- Front of a tilting camera pod: holds the lens window and the lamp glasses, and closes the pod.
- Datum: the tilt axis, which is upright; x ahead, y to the right as seen from behind, z up.
- The pod's joint face is at x = 12, with M2 threads at (±34, ±11). Its cord seal reaches y = ±31.2, z = ±20.7.
- Camera block: 42 mm wide (y ±21), z from -15 to 17, its long edges rounded to 1.5 mm, front at x = 27.5, lens on the centreline.
- LED board: 44 x 34 x 1, corners rounded to 3.7 mm, with a 24 mm hole; LEDs at (±16, ±9.5). Solder joints stand out in front at y = -17.5.
- Window 27 x 2; four lamp glasses 6 x 3.
- The pod swings between cheeks at z = ±22.5, within a 43 mm radius.
- No lamp light may reach the lens through the glass.
- 10 m of water, or 0.5 bar from inside; 150 a year.

Stray light and sealing shape this piece. It's milled from a block of 6061 and black anodised. Outside it is a slice of a drum, 82 mm across and 44 mm high, so it clears the cheeks by 0.5 mm. The flat front is 35 mm ahead of the axis.

A room of 45 x 35 mm, 18.5 mm deep, takes the camera's front and the LED board and leaves a 4.5 mm front wall. The lens window drops 2 mm into its seat and bears on a 1.6 mm ledge, so water presses it home; glue holds it against the 23 N that 0.5 bar from inside puts on it. Each lamp has its own 3 mm deep seat, with about 2 mm of metal between it and the window's. A blind recess in the back of the wall clears the solder joints.

The rear rim stays flat for the cord seal. The M2 screws sit outside the seal, in counterbores that sink into the drum's curved flanks and leave 2 mm under the heads, so short screws reach the pod.

CAD program (CadQuery, mm):

```python
"""Pod face. The origin is on the tilt axis, but x runs to the rear here: the joint face is at x = -12 and the front at x = -35. y runs to the right as seen from behind, and z up."""

import cadquery as cq

SIDES = (-1, 1)
FRONT = (-1, 0, 0)
RIGHT = (0, 1, 0)
POD_R = 41
POD_Z = 22
POD_EDGE = 4
POD_SPLIT = -12
POD_FACE = -35
POD_ROOM = (45, 35)
POD_ROOM_R = 4.2
FACE_SCREWS = [(e * 34, s * 11) for e in SIDES for s in SIDES]
SCREW_CLEAR_D, SCREW_HEAD_D = 2.4, 4.2
POD_LAMPS, LENS_WINDOW_D, LENS_HOLE_D, LAMP_GLASS_L = [(e * 16, s * 9.5) for e in SIDES for s in SIDES], 27, 24, 3
POD_BOARD_X, POD_PADS_Y = -30.5, 17.5


pod = (
    cq.Workplane("XY")
    .circle(POD_R)
    .extrude(POD_Z, both=True)
    .faces("|Z")
    .edges()
    .chamfer(POD_EDGE)
)
pod_slice = cq.Workplane("YZ", origin=(POD_FACE, 0, 0)).rect(2 * POD_R + 2, 2 * POD_Z + 2).extrude(POD_SPLIT - POD_FACE)

room = (
    cq.Workplane("YZ", origin=(POD_BOARD_X, 0, 0))
    .rect(*POD_ROOM)
    .extrude(POD_SPLIT - POD_BOARD_X)
    .edges("|X")
    .fillet(POD_ROOM_R)
)
# room for the solder joints
solder_room = cq.Workplane("YZ", origin=(POD_BOARD_X, -POD_PADS_Y, 0)).circle(7 / 2).extrude(-2.2)

front = cq.Workplane(cq.Plane(origin=(POD_FACE, 0, 0), xDir=RIGHT, normal=FRONT))

result = (
    pod.intersect(pod_slice)
    .cut(room)
    .cut(solder_room)
    .copyWorkplane(front)
    .pushPoints([(0, 0)])
    .cboreHole(LENS_HOLE_D, LENS_WINDOW_D + 0.2, 2, 8)
    .pushPoints(POD_LAMPS)
    .cboreHole(5, 6.1, LAMP_GLASS_L, 8)  # each lamp has its own glass, walled off from the lens
    .pushPoints(FACE_SCREWS)
    .cboreHole(SCREW_CLEAR_D, SCREW_HEAD_D, POD_SPLIT - 2 - POD_FACE, POD_SPLIT - POD_FACE)
)
```
